Between the forefoot leaf and the heel leaf of a carbon prosthetic foot there is a narrowing gap. A cushion in it should soften heel strike and keep the leaves from closing hard. Datum: floor level under the ankle's axis.

- Above: the forefoot leaf's underside, an arc of 56 mm radius centred 33 mm forward and 76.5 mm up.
- Below: the heel leaf's top, an arc of 170 mm radius centred 9.4 mm forward and 150 mm down.
- Held by glue to the forefoot leaf's underside; the heel leaf is not glued and only presses on it.
- The same part serves two foot sizes; the narrower upright leaf is 42 mm wide.
- 1,330 N on the heel at each step of a 100 kg wearer.
- Damp shoes, 0 to 40 °C.
- Two per set, 600 a year.

Natural rubber recovers well from millions of squeezes, and 70 Shore A is firm enough to share the heel's load with the leaf.

The wedge fills the gap from 12 mm ahead of the ankle's axis to 2 mm behind it. Over those 14 mm the space grows from 4.6 to 13.2 mm. Top and bottom follow the two arcs, so the whole face bears from the first touch instead of one edge. Halfway along, the two faces open backward by 31.5°, so each squeeze pushes the wedge toward the heel; the glue on its top keeps it in place.

It is 36 mm wide, which leaves 3 mm a side under the narrower leaf, so one size serves both feet.

The section is the same all the way across the foot. That makes a simple two-part mould, opened sideways, and 600 pieces a year justify it over carving each curved block by hand.

The model, in OpenSCAD:

```openscad
// Heel wedge.

$fn = 96;

LEAF_Y = 14;
LEAF_T = 9;
LEAF_SLOPE = 16;
ANKLE_R = 47;
MIDFOOT_L = 80;
BALL_R = 63;
LEAF_TAPER = 3;
BALL_T = LEAF_T - MIDFOOT_L * sin(LEAF_TAPER);
SOLE_T = 2;
MIDFOOT_Z = SOLE_T + BALL_T + BALL_R * (1 - cos(LEAF_SLOPE)) + MIDFOOT_L * sin(LEAF_SLOPE);
UPRIGHT_Z = MIDFOOT_Z + ANKLE_R * cos(LEAF_SLOPE);
HEEL_S = [28, 69];
HEEL_R = 170;
WEDGE_Y = [-12, 2];  // 70 Shore A
WEDGE_W = 36;

// The point under a centre where the circle falls toward the toe by slope.
function on_circle(centre, r, slope) = centre + r * [sin(slope), -cos(slope)];

ANKLE_CENTRE = [LEAF_Y - ANKLE_R, UPRIGHT_Z];
INSTEP_SLOPE = LEAF_SLOPE - LEAF_TAPER;
INSTEP = on_circle(ANKLE_CENTRE, ANKLE_R + LEAF_T, INSTEP_SLOPE);  // its underside
HEEL_CENTRE = INSTEP
    - HEEL_S[0] * [cos(INSTEP_SLOPE), sin(INSTEP_SLOPE)]
    - HEEL_R * [-sin(INSTEP_SLOPE), cos(INSTEP_SLOPE)];

// The arc over (side = 1) or under (side = -1) a centre, from y = from to y = to.
function arc(centre, r, from, to, side) = [
    for (i = [0:$fn])
        let (y = from + (to - from) * i / $fn)
        [y, centre[1] + side * sqrt(r * r - pow(y - centre[0], 2))]
];

module wedge_side_view() {
    foot = arc(HEEL_CENTRE, HEEL_R, WEDGE_Y[0], WEDGE_Y[1], 1);
    top = arc(ANKLE_CENTRE, ANKLE_R + LEAF_T, WEDGE_Y[1], WEDGE_Y[0], -1);
    polygon(concat(foot, top));
}

module wedge() {
    rotate([90, 0, 90])
        linear_extrude(height = WEDGE_W, center = true)
            wedge_side_view();
}

wedge();
```
